We need the top of a helicopter servo: it closes the gear chamber, steadies three shafts and hangs the servo in its frame. Millimetres: x toward the lead, z up from the servo's underside, shafts at y=0.

Case below: 40.6×19.6 at z24.5, with 0.6 high lips fitting inside 38.5×17.4. Thread-forming 2 mm screws at ±18, ±7.5 reach z29.

Frame: four Ø4.5 grommet holes on 49×10, lug underside z27.

x10.5: bearing 6×10×3 from z35.7; wheel Ø16.8 to z32.4. Its Ø1.5 stop pin, radius 5.9, reaches z35.2 and must stop at ±95° from +x.

x-0.25: bush Ø5×1.6 from z35.5, Ø2 pin to z37.1; wheel Ø14.6 to z35.4.

x-9.25: Ø1.5 pin to z36.8, gear thrust face z35.5; wheel Ø15.1 to z27.7.

Label 9×13.8 on top at x-9.4. The arm starts at z40.4. Loads: 0.77 N·m, and 35 N sideways at z43.7. Vibration, oil. 30,000 yearly.

Bearing seat, pin sockets and stops must agree with one another, so one core forms them all. The cover is moulded in PA6-GF30; its parting steps from the seam up to the lugs' underside, and no slide is needed. For that, the bearing seat's 10.54 mm mouth runs down past the stops' undersides at z32.8. Begun at z34.7, just under the seat, it would bite 0.14 mm into the stops' inner corners and leave them whole below, where they would catch the core.

The bearing's seat is 9.94 mm, a press fit, in a 12.2 mm collar. A relief above it keeps the inner ring free. The bush has the same 0.06 mm of grip, in a 7 mm boss.

Two blocks above the output wheel catch the stop pin. The force is 0.77 / 0.0059 = 130 N, a mean of 38 MPa over the 1.43 × 2.4 mm of the pin's outline that the bearing's mouth leaves it, and more along the line where the round pin first touches.

The lugs are 2.4 mm thick. The side pull's moment about them, 35 × 16.7 = 585 N·mm, loads each of the four holes with 585 / (2 × 10) = 29 N. At 4.2 mm from the wall, over half the lug's width, that is about 15 MPa. A rib braces each lug, and 3 mm slots open the holes for grommets. Screw pilots are 1.7 mm and 7 deep, so the screws never bottom.

The part in FreeCAD (millimetres):

```python
"""Gear cover."""

import math
import FreeCAD as App
import Part
from FreeCAD import Vector

CASE_L, CASE_W, CASE_R = 41, 20, 0.9
LOWER_SEAM, DECK = 3.5, 24.5
CASE_TAPER = 0.2
DRAFT = math.degrees(math.atan(CASE_TAPER / (DECK - LOWER_SEAM)))
WALL, INSIDE_R = 1.2, 0.4
LEAD_IN = 0.3
BURIED = 0.3
SCREW_X, SCREW_Y, COLUMN_R = 18, 7.5, 1.95
SCREW_HOLE = 2.2
PILOT_D = 1.7
PILOT_DEPTH = 7
DECK_L, DECK_W, DECK_R = CASE_L - 2 * CASE_TAPER, CASE_W - 2 * CASE_TAPER, CASE_R - CASE_TAPER
PIN_BOSS_D = 3.5
SIDE_DRAFT, WALL_DRAFT, END_DRAFT = 2, 1, 0.6
LUG_UNDER, LUG_T, LUG_SPAN, LUG_W, LUG_R, LUG_BLEND = 27, 2.4, 55, 17.6, 0.8, 0.5
MOUNT_X, MOUNT_Y, MOUNT_D, MOUNT_SLOT = 24.5, 5, 4.5, 3  # standard servo mount, for rubber grommets
GUSSET_W, GUSSET_TOP, GUSSET_TOE = 1.8, 31.3, 27.2
RIDGE_X, RIDGE_TOP = 19.5, 33.4
HOOD_W, HOOD_TOP, HOOD_NOSE, HOOD_KNEE, HOOD_CREST_X, HOOD_EDGE = 17.6, 36.8, 33, (-14.5, 35.6), -7.5, 0.3
CHEEK = [(-RIDGE_X, 32.9), (5.5, 36.9), (9, 36.9), (17.8, 33.3), (RIDGE_X, 33.3)]
CHEEK_BEVEL_Y, CHEEK_BEVEL = 9.1, 0.8
PAD_BASE, PAD_TOP, PAD_R, PAD_EDGE = 33.5, 37.7, 1.6, 0.5
PAD_FOOT, PAD_CROWN = (-17, 19.1, 16.7), (-15, 18.6, 15.6)  # front x, rear x, width
LABEL_X = -9.4
LABEL_L = 9
LABEL_W = 13.8
LABEL_R = 1
LABEL_SUNK = 0.15
LABEL_PLAY = 0.1
SHIELD_H = 0.25
SHIELD = [(-3.5, 5.1), (2, 6.8), (10.5, 7.2), (15.6, 6.6), (17.6, 4.2), (18, 0)]
FIN_COUNT, FIN_PITCH, FIN_W, FIN_H, FIN_X, FIN_END_R = 5, 1.9, 0.9, 0.2, -2.9, 8.3
BOSS_D, BOSS_TOP, BOSS_EDGE, RING_D, COVER_TOP, SHAFT_HOLE = 12.6, 39.4, 0.8, 10.2, 39.7, 6.3
BOSS_TAPER = 0.1
ROOM_L, ROOM_W = 38.5, 17.4
OUTPUT_ROOM_R, OUTPUT_ROOM_TOP = 8.6, 32.8
COLLAR_D, BEARING_RELIEF_D, BEARING_RELIEF_H = 12.2, 8.4, 0.15
PIN_BOSS_UNDER, BUSH_BOSS_D = 35.5, 7
STOP_W, STOP_IN, STOP_UNDER = 2.5, 5.1, 32.8
SLOW_THIN = 0.015
FAST_THIN = 0.025
FIRST_PINION, HAT_WHEEL = (0.3, 11, 0.4, FAST_THIN, 20), (0.3, 49, -0.4, FAST_THIN, 20)
THIRD_PINION, OUTPUT_WHEEL = (0.5, 11, 0.2, SLOW_THIN, 25), (0.5, 32, -0.2, SLOW_THIN, 25)
OUTPUT_X = 10.5
CENTRE_X = OUTPUT_X - OUTPUT_WHEEL[0] * (OUTPUT_WHEEL[1] + THIRD_PINION[1]) / 2
MOTOR_X = CENTRE_X - HAT_WHEEL[0] * (HAT_WHEEL[1] + FIRST_PINION[1]) / 2
PIN_D, CENTRE_PIN_D, EDGE = 1.5, 2, 0.1
CENTRE_PIN_Z, CENTRE_PIN_L, SHORT_PIN_Z, SHORT_PIN_L = 23.1, 14, 28.8, 8
BUSH_D = 5
BUSH_L = 1.6
SEAT_GRIP = 0.06  # the seats of the bush and the bearing are this much under them
BUSH_SEAT = BUSH_D - SEAT_GRIP
LIFT = 0.1
UPPER_BEARING, UPPER_Z = (6, 10, 3), 35.7  # MR106ZZ
TRAVEL = 95
SCREWS = [(sx * SCREW_X, sy * SCREW_Y) for sx in (-1, 1) for sy in (-1, 1)]


def outline(corners, z, inset=0.0):
    """A level wire round square corners (x, y, radius), counterclockwise, drawn in by inset."""
    points = [Vector(x, y, z) for x, y, _ in corners]
    bends = []
    for i, (_, _, radius) in enumerate(corners):
        into = (points[i] - points[i - 1]).normalize()
        out = (points[(i + 1) % len(points)] - points[i]).normalize()
        turn = into.cross(out).z  # 1 at an outer corner, -1 at an inner one
        corner = points[i] + (out - into) * (turn * inset)
        if radius:
            radius -= turn * inset
        middle = corner + (out - into) * (radius * (1 - math.sqrt(0.5)))
        bends.append((corner - into * radius, middle, corner + out * radius, radius))
    edges = []
    for i, (start, middle, end, radius) in enumerate(bends):
        if radius:
            edges.append(Part.Arc(start, middle, end).toShape())
        edges.append(Part.LineSegment(end, bends[(i + 1) % len(bends)][0]).toShape())
    return Part.Wire(edges)


def rectangle(length, width, radius=0, x=0):
    """The corners of a rectangle centred on (x, 0)."""
    return [(x + sx * length / 2, sy * width / 2, radius) for sx, sy in ((-1, -1), (1, -1), (1, 1), (-1, 1))]


def across(points, y=0):
    """A closed polygon on the upright plane at y, from the case's x and z."""
    return Part.makePolygon([Vector(x, y, z) for x, z in [*points, points[0]]])


def both_ways(wire, amount):
    """A wire on the XZ plane extruded by amount to each side."""
    return Part.Face(wire.translated(Vector(0, -amount, 0))).extrude(Vector(0, 2 * amount, 0))


def drafted(corners, z, height, angle):
    """A level outline extruded by height, its walls leaning in by angle (out, if negative)."""
    lean = height * math.tan(math.radians(angle))
    return Part.makeLoft([outline(corners, z), outline(corners, z + height, lean)], True, True)


def countersunk_hole(base, radius, sink_radius, depth, angle):
    """A hole up from base, with a countersunk mouth."""
    sink = (sink_radius - radius) / math.tan(math.radians(angle / 2))
    return Part.makeCylinder(radius, depth, base).fuse(Part.makeCone(sink_radius, radius, sink, base))


def case_room(length, width, column_r=COLUMN_R, corner_r=INSIDE_R):
    """The inside of a case part in plan, with a screw column in each corner."""
    x, y = SCREW_X - column_r, SCREW_Y - column_r
    quarter = [(length / 2, y, corner_r), (x, y, column_r), (x, width / 2, corner_r)]
    half = quarter + [(-px, py, r) for px, py, r in reversed(quarter)]
    return half + [(-px, -py, r) for px, py, r in half]


def hood_profile(inset=0.0):
    """The hood from the side: an arch up from the nose, then level."""
    nose = Vector(-RIDGE_X + inset, 0, HOOD_NOSE - inset * 0.6)
    knee = Vector(HOOD_KNEE[0] + inset * 0.35, 0, HOOD_KNEE[1] - inset * 0.95)
    crest = Vector(HOOD_CREST_X, 0, HOOD_TOP - inset)
    arch = Part.Arc(nose, knee, crest).toShape()
    rest = Part.makePolygon([crest, Vector(CASE_L / 2, 0, crest.z), Vector(CASE_L / 2, 0, GUSSET_TOP - 1),
                             Vector(nose.x, 0, GUSSET_TOP - 1), nose])
    return Part.Wire([arch, *rest.Edges])


def cheek_profile(drop, y=0):
    """The side cheeks' outline, lowered by drop."""
    top = [(-CASE_L, CHEEK[0][1]), *CHEEK, (CASE_L, CHEEK[-1][1])]
    return across([(-CASE_L, DECK - 1), (CASE_L, DECK - 1), *[(x, z - drop) for x, z in reversed(top)]], y)


def cover_shell():
    """The gear cover's drafted walls; the ends stand upright below the lugs."""
    end = math.tan(math.radians(END_DRAFT))
    foot = DECK_W / 2
    head = foot - (PAD_TOP - DECK) * math.tan(math.radians(WALL_DRAFT))
    section = [(-foot, DECK), (foot, DECK), (head, PAD_TOP), (-head, PAD_TOP), (-foot, DECK)]
    sides = Part.Face(Part.makePolygon([Vector(-CASE_L, y, z) for y, z in section])).extrude(Vector(2 * CASE_L, 0, 0))
    half = [(DECK_L / 2, DECK), (DECK_L / 2, LUG_UNDER), (DECK_L / 2 - end * (PAD_TOP - LUG_UNDER), PAD_TOP)]
    ends = both_ways(across([*half, *[(-x, z) for x, z in reversed(half)]]), CASE_W)
    shell = sides.common(ends)
    return shell.makeFillet(DECK_R, [e for e in shell.Edges if e.BoundBox.ZLength > 1])


def cover_hood():
    hood = drafted(rectangle(2 * RIDGE_X, HOOD_W), HOOD_NOSE - 1, PAD_TOP - HOOD_NOSE + 1, SIDE_DRAFT)
    hood = hood.common(both_ways(hood_profile(), CASE_W))
    edges = []
    for e in hood.Edges:
        centre = e.CenterOfMass
        if centre.z > HOOD_NOSE + 0.5 and abs(centre.y) > 1 or centre.z > HOOD_TOP - 0.01 and centre.x > OUTPUT_X:
            edges.append(e)
    return hood.makeFillet(HOOD_EDGE, edges)


def cover_pad():
    sections = []
    for z, (front, rear, width) in ((PAD_BASE, PAD_FOOT), (PAD_TOP, PAD_CROWN)):
        sections.append(outline(rectangle(rear - front, width, x=(front + rear) / 2), z))
    pad = Part.makeLoft(sections, True, True)
    pad = pad.makeFillet(PAD_R, [e for e in pad.Edges if e.BoundBox.ZLength > 1])
    return pad.makeFillet(PAD_EDGE, [e for e in pad.Edges if e.CenterOfMass.z > PAD_TOP - 0.01])


def cover_room():
    """The gear chamber, one wall under the cheeks, the hood and the pad."""
    room = drafted(rectangle(2 * (RIDGE_X - WALL), HOOD_W - 2 * WALL), GUSSET_TOP - 1, PAD_TOP - GUSSET_TOP, SIDE_DRAFT / 2)
    room = room.common(both_ways(hood_profile(WALL), CASE_W))
    room = room.fuse(both_ways(cheek_profile(WALL + 0.3), CASE_W))
    plan = rectangle(PAD_CROWN[1] - PAD_CROWN[0] - WALL, PAD_CROWN[2] - 1.5 * WALL, PAD_R, (PAD_CROWN[0] + PAD_CROWN[1]) / 2)
    room = room.fuse(drafted(plan, GUSSET_TOP, PAD_TOP - WALL - GUSSET_TOP, SIDE_DRAFT))
    room = room.fuse(Part.makeCylinder(OUTPUT_ROOM_R, 2, Vector(OUTPUT_X, 0, OUTPUT_ROOM_TOP - 2))).removeSplitter()
    return room.common(drafted(case_room(ROOM_L, ROOM_W), DECK, PAD_TOP - DECK, DRAFT))


_, outside, width = UPPER_BEARING
ceiling = PAD_TOP - WALL + BURIED

# Walls, cut to the bevelled cheeks, with a ridge along each end
cheeks = ((-CASE_W / 2 - 0.1, CHEEK_BEVEL), (-CHEEK_BEVEL_Y, 0), (CHEEK_BEVEL_Y, 0), (CASE_W / 2 + 0.1, CHEEK_BEVEL))
cover = Part.makeLoft([cheek_profile(drop, y) for y, drop in cheeks], True, True)
for x in (-CASE_L, RIDGE_X + 0.1):
    cover = cover.fuse(Part.makeBox(CASE_L - RIDGE_X - 0.1, 2 * CASE_W, 2, Vector(x, -CASE_W, RIDGE_TOP - 2)))
cover = cover.removeSplitter().common(cover_shell())
cover = cover.fuse(cover_hood()).removeSplitter()
cover = cover.fuse(cover_pad()).removeSplitter()

# Shield, its five ribs, and the label's recess
flanks = []
for side in (1, -1):
    flank = Part.BSplineCurve()
    flank.interpolate(Points=[Vector(x, side * y, PAD_TOP - PAD_EDGE) for x, y in SHIELD],
                      InitialTangent=Vector(1, side * 0.4, 0), FinalTangent=Vector(0, -side, 0))
    flanks.append(flank)
rim = flanks[0]
rim.join(flanks[1])
front = Part.LineSegment(Vector(SHIELD[0][0], -SHIELD[0][1], PAD_TOP - PAD_EDGE), Vector(*SHIELD[0], PAD_TOP - PAD_EDGE))
shield = Part.Face(Part.Wire([rim.toShape(), front.toShape()])).extrude(Vector(0, 0, PAD_EDGE + SHIELD_H))
cover = cover.fuse(shield).removeSplitter()
fin_end = Part.makeCylinder(FIN_END_R, 3, Vector(OUTPUT_X, 0, PAD_TOP - 1))
for i in range(FIN_COUNT):
    y = (i - (FIN_COUNT - 1) / 2) * FIN_PITCH
    fin = Part.makeBox(FIN_END_R, FIN_W, FIN_H, Vector(FIN_X, y - FIN_W / 2, PAD_TOP + SHIELD_H))
    cover = cover.fuse(fin.cut(fin_end))
label = rectangle(LABEL_L + 2 * LABEL_PLAY, LABEL_W + 2 * LABEL_PLAY, LABEL_R + LABEL_PLAY, LABEL_X)
cover = cover.cut(Part.Face(outline(label, PAD_TOP)).extrude(Vector(0, 0, -LABEL_SUNK)))

# Bearing boss with its ring
boss = Part.makeCone(BOSS_D / 2, BOSS_D / 2 - BOSS_TAPER, BOSS_TOP - PAD_TOP, Vector(OUTPUT_X, 0, PAD_TOP))
boss = boss.makeFillet(BOSS_EDGE, [e for e in boss.Edges if e.CenterOfMass.z > BOSS_TOP - 0.01])
ring = Part.makeCone(RING_D / 2, RING_D / 2 - BOSS_TAPER, COVER_TOP - BOSS_TOP, Vector(OUTPUT_X, 0, BOSS_TOP))
cover = cover.fuse(boss.fuse(ring)).removeSplitter()

# Lugs with open holes and gussets
lug_end = [(LUG_SPAN / 2, -LUG_W / 2, LUG_R)]
for y in (-MOUNT_Y, MOUNT_Y):
    lug_end += [(LUG_SPAN / 2, y - MOUNT_SLOT / 2, LUG_R / 2), (MOUNT_X, y - MOUNT_SLOT / 2, 0),
                (MOUNT_X, y + MOUNT_SLOT / 2, 0), (LUG_SPAN / 2, y + MOUNT_SLOT / 2, LUG_R / 2)]
lug_end.append((LUG_SPAN / 2, LUG_W / 2, LUG_R))
lugs = Part.Face(outline(lug_end + [(-x, -y, r) for x, y, r in lug_end], LUG_UNDER)).extrude(Vector(0, 0, LUG_T))
for x in (-MOUNT_X, MOUNT_X):
    for y in (-MOUNT_Y, MOUNT_Y):
        lugs = lugs.cut(Part.makeCylinder(MOUNT_D / 2, LUG_T + 2, Vector(x, y, LUG_UNDER - 1)))
cover = cover.fuse(lugs).removeSplitter()

root, top = DECK_L / 2 - LUG_T * math.tan(math.radians(END_DRAFT)), LUG_UNDER + LUG_T
toe, bend = root + LUG_BLEND, LUG_BLEND * math.sqrt(0.5)
blend = Part.Wire([
    Part.LineSegment(Vector(-toe, 0, top), Vector(toe, 0, top)).toShape(),
    Part.Arc(Vector(toe, 0, top), Vector(toe - bend, 0, top + LUG_BLEND - bend), Vector(root, 0, top + LUG_BLEND)).toShape(),
    Part.LineSegment(Vector(root, 0, top + LUG_BLEND), Vector(-root, 0, top + LUG_BLEND)).toShape(),
    Part.Arc(Vector(-root, 0, top + LUG_BLEND), Vector(bend - toe, 0, top + LUG_BLEND - bend), Vector(-toe, 0, top)).toShape(),
])
cover = cover.fuse(both_ways(blend, LUG_W / 2)).removeSplitter()
gusset = across([(-GUSSET_TOE, top), (GUSSET_TOE, top), (DECK_L / 2 - BURIED, GUSSET_TOP), (BURIED - DECK_L / 2, GUSSET_TOP)])
cover = cover.fuse(both_ways(gusset, GUSSET_W / 2)).removeSplitter()

# Gear chamber with bearing collar, pin bosses and travel stops
cover = cover.cut(cover_room()).removeSplitter()
cover = cover.fuse(Part.makeCylinder(COLLAR_D / 2, ceiling - UPPER_Z, Vector(OUTPUT_X, 0, UPPER_Z)))
cover = cover.fuse(Part.makeCylinder(PIN_BOSS_D / 2, ceiling - PIN_BOSS_UNDER, Vector(MOTOR_X, 0, PIN_BOSS_UNDER)))
cover = cover.fuse(Part.makeCylinder(BUSH_BOSS_D / 2, ceiling - UPPER_Z, Vector(CENTRE_X, 0, UPPER_Z)))
cover = cover.removeSplitter()
stop_l = ROOM_W / 2 + BURIED - STOP_IN
stop = drafted(rectangle(stop_l, STOP_W, x=STOP_IN + stop_l / 2), STOP_UNDER, HOOD_TOP - BURIED - STOP_UNDER, -DRAFT)
for side in (-1, 1):
    placed = stop.translated(Vector(0, side * (PIN_D + STOP_W) / 2, 0))
    placed = placed.rotated(Vector(0, 0, 0), Vector(0, 0, 1), side * TRAVEL)
    cover = cover.fuse(placed.translated(Vector(OUTPUT_X, 0, 0)))
cover = cover.removeSplitter()

# Bearing seat, bush seat, pin socket and screw pilots
seat, mouth = (outside - SEAT_GRIP) / 2, STOP_UNDER - UPPER_Z - 1  # the mouth runs down past the stops, so that the core draws
profile = [(0, mouth), (seat + LEAD_IN, mouth), (seat + LEAD_IN, 0), (seat, LEAD_IN), (seat, width), (BEARING_RELIEF_D / 2, width),
           (BEARING_RELIEF_D / 2, width + BEARING_RELIEF_H), (SHAFT_HOLE / 2, width + BEARING_RELIEF_H),
           (SHAFT_HOLE / 2, width + 2), (0, width + 2)]
bearing_seat = Part.Face(across([(OUTPUT_X + x, UPPER_Z + z) for x, z in profile]))
cover = cover.cut(bearing_seat.revolve(Vector(OUTPUT_X, 0, 0), Vector(0, 0, 1), 360))
centre = Vector(CENTRE_X, 0, UPPER_Z)
cover = cover.cut(Part.makeCylinder(BUSH_SEAT / 2, PIN_BOSS_UNDER + BUSH_L - UPPER_Z, centre))
cover = cover.cut(Part.makeCone(BUSH_SEAT / 2 + 2 * EDGE, BUSH_SEAT / 2, LEAD_IN, centre))
cover = cover.cut(Part.makeCylinder(CENTRE_PIN_D / 2 + EDGE, CENTRE_PIN_Z + CENTRE_PIN_L + 2 * LIFT - UPPER_Z, centre))
cover = cover.cut(countersunk_hole(Vector(MOTOR_X, 0, PIN_BOSS_UNDER), PIN_D / 2, PIN_D / 2 + LEAD_IN / 2,
                                   SHORT_PIN_Z + SHORT_PIN_L + 2 * LIFT - PIN_BOSS_UNDER, 90))
for x, y in SCREWS:
    cover = cover.cut(countersunk_hole(Vector(x, y, DECK), PILOT_D / 2, SCREW_HOLE / 2, PILOT_DEPTH, 60))

result = cover.removeSplitter()
Part.show(result)
```
